- Closes the underside of a hatch lock and separates the sliding bolt from the turning hub.
- Datum: hub axis at x = y = 0; z = 0 on the hatch's face, where this part stands. The bolt slides on its top at z = 5.
- Hub: a flange 30 mm across and 2.75 mm thick turns on the hatch's face. A 5 mm pin on it, at radius 10.5, passes up into the bolt. It swings 25 degrees either side of +y and must be stopped there.
- Case above: base 46 x 54 with 6 mm corners, and two 3 mm pegs at (3, -21) and (0, 21), whose ends spread to heads 5 mm across and 1.6 mm high.
- Four 3.5 mm screws at (±13, ±21) pass through to the hatch.
- Loads: 80 N upward from the flange; 2.5 N m of hand twist against either stop.
- -10 to +50 °C; 20,000 a year.

The part is a shallow tray turned upside down, moulded in PA6. A 2 mm web carries the bolt on top. Below it, a 3 mm deep room leaves the hub's flange 0.25 mm of play, so an upward push goes into the web and not into the bolt.

The pin runs in a curved slot 6 mm wide, whose ends stop it after 50 degrees. Hand twist puts 2500/10.5 = 238 N on a slot end, or 24 MPa of bearing on 5 x 2 mm.

Round bosses, 9 mm across, surround the screws and stand on the hatch, so tightening doesn't bend the web. They stay 5 mm clear of the flange. The peg holes are 3.2 mm with a countersunk lead-in on top, and the room below takes the spread heads. Because one peg is offset, the floor fits only one way round.

The model, in CadQuery:

```python
"""Lock floor. It shuts the case: the bolt slides on it, and beneath, the hub's flange bears on it when the hub is pushed up."""

from math import cos, degrees, radians, sin
import cadquery as cq

PLAY = 0.5
DRAFT = 0.6
CASE_L = 46
CASE_WALL = 2
FLOOR_H = 5
CASE_BASE_W = 54
CASE_BASE_R = 6
LOCK_HOLE = 3.8
LOCK_SCREW_XS, LOCK_SCREW_YS, LOCK_BOSS = (-13, 13), (-21, 21), 8
STUD_HOLE = 3.2
STUD_XS = (3, 0)
LOCK_SCREWS, LOCK_STUDS = [(x, y) for x in LOCK_SCREW_XS for y in LOCK_SCREW_YS], list(zip(STUD_XS, LOCK_SCREW_YS))
CRANK_R, CRANK_PIN, CRANK_SWING = 10.5, 5, 50
CASE_END = CASE_L / 2 - CASE_WALL


def floor_room():
    """The room for the hub's flange, between the screws' bosses."""
    height = FLOOR_H - CASE_WALL
    bosses = cq.Workplane("XY").pushPoints(LOCK_SCREWS).circle(LOCK_BOSS / 2 + PLAY).extrude(height)
    return (
        cq.Workplane("XY")
        .rect(2 * CASE_END, CASE_BASE_W - 2 * CASE_WALL)
        .extrude(height)
        .edges("|Z")
        .fillet(CASE_BASE_R - CASE_WALL)
        .cut(bosses)
    )


outline = cq.Sketch().rect(CASE_L, CASE_BASE_W).vertices().fillet(CASE_BASE_R)
floor = cq.Workplane("XY").placeSketch(outline).extrude(FLOOR_H, taper=DRAFT).cut(floor_room())

swing = CRANK_SWING - degrees(2 * PLAY / CRANK_R)
half = radians(swing / 2)
r_out = CRANK_R + CRANK_PIN / 2 + PLAY
r_in = CRANK_R - CRANK_PIN / 2 - PLAY

# the slot's ends stop the crank pin
slot = (
    cq.Workplane("XY")
    .moveTo(-r_out * sin(half), r_out * cos(half))
    .threePointArc((0, r_out), (r_out * sin(half), r_out * cos(half)))
    .tangentArcPoint((r_in * sin(half), r_in * cos(half)), relative=False)
    .threePointArc((0, r_in), (-r_in * sin(half), r_in * cos(half)))
    .tangentArcPoint((-r_out * sin(half), r_out * cos(half)), relative=False)
    .close()
    .extrude(FLOOR_H)
)

result = (
    floor.cut(slot)
    .faces(">Z")
    .workplane(origin=(0, 0, 0))
    .pushPoints(LOCK_SCREWS)
    .hole(LOCK_HOLE)
    .pushPoints(LOCK_STUDS)
    .cskHole(STUD_HOLE, STUD_HOLE + 2 * PLAY, 90)
)
```
